A screw on the white back of a toy dinosaur has to disappear from view, yet a repairer must be able to reach it. It lies at the bottom of a round 6.4 mm hole, about 5.2 mm deep at its middle, in a curved and slanting hard plastic surface. The screw's head ends 0.2 mm below the hole's floor, where the bore narrows to 5.6 mm. The cover should lie flush with the surface, go in by thumb without glue, stay in when the toy is dropped, and come out again with a pointed tool. We need 100,000 a year for this side of the toy.

A hard cap would need close tolerances to stay in without glue, so this is a soft plug, injection moulded in white TPE. Only its foot grips: a ring 1 mm long and 6.8 mm across, squeezed 0.4 mm by the hole. Above the ring the shank starts at 6.3 mm and tapers, so it slides in easily and leaves a fine gap for a tool.

The foot rests on the step where the bore narrows, clear of the screw's head. The outer end is cut to the armour's own curve, so it sits flush when turned the right way. A 3.8 mm hollow from below leaves about 1.25 mm of wall round the shank and 1.8 mm under the visible face. That lets the ring give and avoids a thick lump that would sink as it cools.

The part in CadQuery (millimetres):

```python
"""Armour plug right, drawn where it sits in the toy.

The middle of its foot, on the hole's floor, is at (-20.7, -54.5, 130), and its visible face looks to -x."""

import math
import cadquery as cq

WALL = 1.8
PLUG_PLAY, PLUG_GRIP = 0.1, 0.4  # a soft plug over a screw is held by the ring at its foot, and can be prised out
TRUNK = ((46.5, 1.5, -3.5, -0.5, -2, 2, 2), (46.5, 10, -20.5, 17, -3, 2, 2), (54.5, 22, -38.5, 38, -9, 2.2, 2),
         (68.5, 33, -49.5, 48, -14, 2.4, 2.2), (86, 37.5, -58.5, 54, -15, 2.5, 2.4), (102, 37, -62.5, 54, -16, 2.5, 2.4),
         (114, 33.5, -68.5, 47, -23, 2.4, 2.3), (123.5, 26, -75, 17, -41, 2.4, 1.9), (134, 22.5, -78, -20, -54, 2.4, 1.9),
         (144, 20, -74, -36, -56, 2.3, 2), (149, 11, -66, -45, -56, 2, 2), (149, 1.5, -57.5, -54.5, -56, 2, 2))
ARMOUR_GAP, ARMOUR_OUT = 0.4, 2.2
ARMOUR_SCREW, ARMOUR_JOINT_X, ARMOUR_PLUG_D = (-54.5, 130), 16.5, 6.4


def blend(rows, u):
    """The row at u on the smooth curve (a cubic B-spline) that the rows steer."""
    ends = [[2 * a - b for a, b in zip(*pair)] for pair in (rows[:2], rows[:-3:-1])]
    rows, k = [ends[0], *rows, ends[1]], min(max(int(u), 0), len(rows) - 2)
    t = u - k
    shares = ((1 - t) ** 3, 3 * t ** 3 - 6 * t * t + 4, -3 * t ** 3 + 3 * t * t + 3 * t + 1, t ** 3)
    return [sum(s * v for s, v in zip(shares, column)) / 6 for column in zip(*rows[k:k + 4])]


def spot(row, angle):
    """The point of a row's outline at that angle."""
    z, x, y0, y1, ym, before, behind = row
    c, s = math.cos(angle), math.sin(angle)
    n = before if s < 0 else behind
    r = (abs(c) ** n + abs(s) ** n) ** (-1 / n)
    return x * c * r, ym + (ym - y0 if s < 0 else y1 - ym) * s * r, z


def spread(marks, steps, count):
    """count + 1 values from the first mark to the last, at even shares of the steps between the marks."""
    run = [0]
    for step in steps:
        run.append(run[-1] + step)
    values, i = [], 0
    for k in range(count + 1):
        s = run[-1] * k / count
        while i < len(steps) - 1 and run[i + 1] <= s:
            i += 1
        values.append(marks[i] + (marks[i + 1] - marks[i]) * (s - run[i]) / steps[i])
    return values


def net(rows):
    """Rings of (point, outward normal) over a skin, closer together where it bends."""
    marks = [k / 10 for k in range(10 * len(rows) - 9)]
    lines = [[cq.Vector(spot(blend(rows, u), q * math.pi / 2)) for u in marks] for q in range(4)]
    moves = [[b - a for a, b in zip(line, line[1:])] for line in lines]
    steps = [sum(m[k].Length + 0.15 * math.degrees(m[k].getAngle(m[max(k - 1, 0)])) for m in moves)
             for k in range(len(marks) - 1)]
    turns, rings = [math.radians(180 + k) for k in range(361)], []
    for u in spread(marks, steps, 3 * len(rows)):
        row, below, above = (blend(rows, u + d) for d in (0, -0.01, 0.01))
        fine = [spot(row, a) for a in turns]
        angles = spread(turns, [math.dist(a, b) ** 0.5 for a, b in zip(fine, fine[1:])], 36)[:-1]
        along = [cq.Vector(spot(row, a + 0.01)) - cq.Vector(spot(row, a - 0.01)) for a in angles]
        upward = [cq.Vector(spot(above, a)) - cq.Vector(spot(below, a)) for a in angles]
        rings.append([(cq.Vector(spot(row, a)), p.cross(q).normalized()) for a, p, q in zip(angles, along, upward)])
    return rings


def skin(rows, out=0.0):
    """The solid lofted through rows, or one that stands out from it (in, if negative) all round."""
    rings = [[p + n * out for p, n in ring] for ring in net(rows)]
    for k in (0, -1):
        level = sum(p.z for p in rings[k]) / len(rings[k])
        rings[k] = [cq.Vector(p.x, p.y, level) for p in rings[k]]
    wires = [cq.Wire.assembleEdges([cq.Edge.makeSpline(ring, periodic=True, parameters=list(range(len(ring) + 1)))])
             for ring in rings]
    return cq.Workplane(obj=cq.Solid.makeLoft(wires))


def peg(start, d, length, draft):
    """A round post or hole, d across at its start, that widens along x by the draft."""
    end_radius = d / 2 + length * math.tan(math.radians(draft))
    return cq.Workplane(obj=cq.Solid.makeCone(d / 2, end_radius, length, cq.Vector(*start), cq.Vector(1, 0, 0)))


def plug_blank(foot, hole):
    """A plug's shank, with the ring at its foot that grips the hole."""
    ring = cq.Workplane("YZ", origin=foot).circle((hole + PLUG_GRIP) / 2).extrude(1)
    return peg(foot, hole - PLUG_PLAY, 18, -0.6).union(ring)


ARMOUR_PLUG_X = ARMOUR_JOINT_X + WALL + 2.4


def make_armour_plug_left():
    foot = (ARMOUR_PLUG_X, *ARMOUR_SCREW)
    hollow = peg(foot, ARMOUR_PLUG_D - 2.6, 15, -1).intersect(skin(TRUNK, ARMOUR_GAP))
    return plug_blank(foot, ARMOUR_PLUG_D).intersect(skin(TRUNK, ARMOUR_OUT)).cut(hollow)


left = make_armour_plug_left()

result = left.mirror("YZ")
```
